A strain wave gear in a robot's turret hangs under a slewing bearing wider than itself. We need the ring that joins the two. Zero is the bearing's back face, and depth runs downward.

The bearing's outer ring is 132 mm in diameter, with a centring recess of 98 mm, 2 mm deep, and sixteen M5 screws on a 120 mm circle. Its inner ring, 92 mm, turns. The screws go on into a fixed neck whose ledge lies at depth 6; below the ledge the neck's bore is 106.8 mm.

The gear's fixed toothed ring has its upper face at depth 26. It is 14 mm thick, with a centring recess of 88 mm, 2 mm deep, and sixteen holes for M4 x 25 screws from below on a 96 mm circle. A thin steel cup of 82 mm turns inside.

Peak torque is 400 N m. The space is greased. One per robot, 60 a year.

The case must keep toothed ring and bearing on one axis and pass 400 N m from the toothed ring to the neck. I turn it from 7075, because the M4 threads sit in a narrow wall, and anodise it.

The body is 105.8 mm outside, 0.5 mm clear of the neck all round, and 84 mm inside, 1 mm clear of the turning cup. That leaves 10.9 mm of wall for the sixteen M4 threads. The screws are 25 mm long and pass 14 mm of toothed ring, so 11 mm is in thread. Each carries 400 / 0.048 / 16 = 521 N by friction. That takes 521 / 0.15 = 3.5 kN of clamping force on degreased faces, and 521 / 0.1 = 5.2 kN if grease creeps between them. An M4 of class 8.8 gives about 4.4 kN and one of 12.9 about 7 kN, so the screws must be 12.9.

At the top a flange of 131.8 x 6 mm lies between bearing and neck, and the bearing's own M5 screws clamp it, so it needs none of its own. A 1.8 mm spigot at each end, 97.98 and 87.98 mm, enters the 2 mm recesses and centres the parts. The upper bore opens to 94 mm to clear the bearing's inner ring.

The model, in CadQuery:

```python
"""Turret gear case. z points up, and the bearing's back face, the brief's zero, lies at z = -20."""

import cadquery as cq

G32 = dict(od=106, circle=96, count=16, screw=4, bearing=20, length=40, spline=14, cup=82, ring=76)
SLEW = dict(G32, od=132, circle=120, screw=5, ring=92)  # the turret's: a gear of size 32 under a bearing 132 wide
CASE_FLANGE = 6
CLEAR = {3: 3.4, 4: 4.5, 5: 5.5, 6: 6.6, 8: 9}
PITCH = {3: 0.5, 4: 0.7, 5: 0.8, 6: 1, 8: 1.25}


def tapped(d, way, screwed_in, at):
    """Blind tapped holes, drilled on past the screw's tip; way is 1 or -1 along the plane's normal."""
    return at.circle(d / 2).extrude(way * round(screwed_in + 3.2 * PITCH[d] + 0.6))


def spline_seat(gear):
    """The lower face of the circular spline, which is the gear's fixed toothed ring. The cup's mouth ends there too."""
    return -gear["bearing"] - gear["length"]


def stack_screws(gear, z):
    return cq.Workplane("XY", origin=(0, 0, z)).polarArray(
        gear["circle"] / 2, 180 / gear["count"], 360, gear["count"]
    )


def register(gear):
    """The recess in the back of an output bearing, by which the gear case centres it."""
    return max(gear["cup"], gear["ring"]) + 6


start, top = spline_seat(SLEW) + SLEW["spline"], -SLEW["bearing"]
spigot_r = (SLEW["cup"] + 5.98) / 2
body_r = (G32["od"] - 0.2) / 2
flange_r = (SLEW["od"] - 0.2) / 2
register_r = (register(SLEW) - 0.02) / 2
cup_r = (SLEW["cup"] + 2) / 2
ring_r = (SLEW["ring"] + 2) / 2

# The inside corners of the steps stay sharp. Outer edges are broken.
corners = [(spigot_r, start), (body_r, top - CASE_FLANGE), (register_r, top), (ring_r, top - 2)]


def is_outer(edge):
    return not any(abs(edge.radius() - r) < 0.01 and abs(edge.Center().z - z) < 0.01 for r, z in corners)


part = (
    cq.Workplane("XZ")
    .polyline([
        (spigot_r, start - 1.8),
        (spigot_r, start),
        (body_r, start),
        (body_r, top - CASE_FLANGE),
        (flange_r, top - CASE_FLANGE),
        (flange_r, top),
        (register_r, top),
        (register_r, top + 1.8),
        (ring_r, top + 1.8),
        (ring_r, top - 2),
        (cup_r, top - 2),
        (cup_r, start - 1.8),
    ])
    .close()
    .revolve(360, (0, 0, 0), (0, 1, 0))
    .edges("%CIRCLE")
    .filter(is_outer)
    .chamfer(0.3)
)
part = part.cut(stack_screws(SLEW, top).circle(CLEAR[SLEW["screw"]] / 2).extrude(-CASE_FLANGE))
part = part.cut(tapped(G32["screw"], 1, 11, stack_screws(G32, start)))

result = part
```
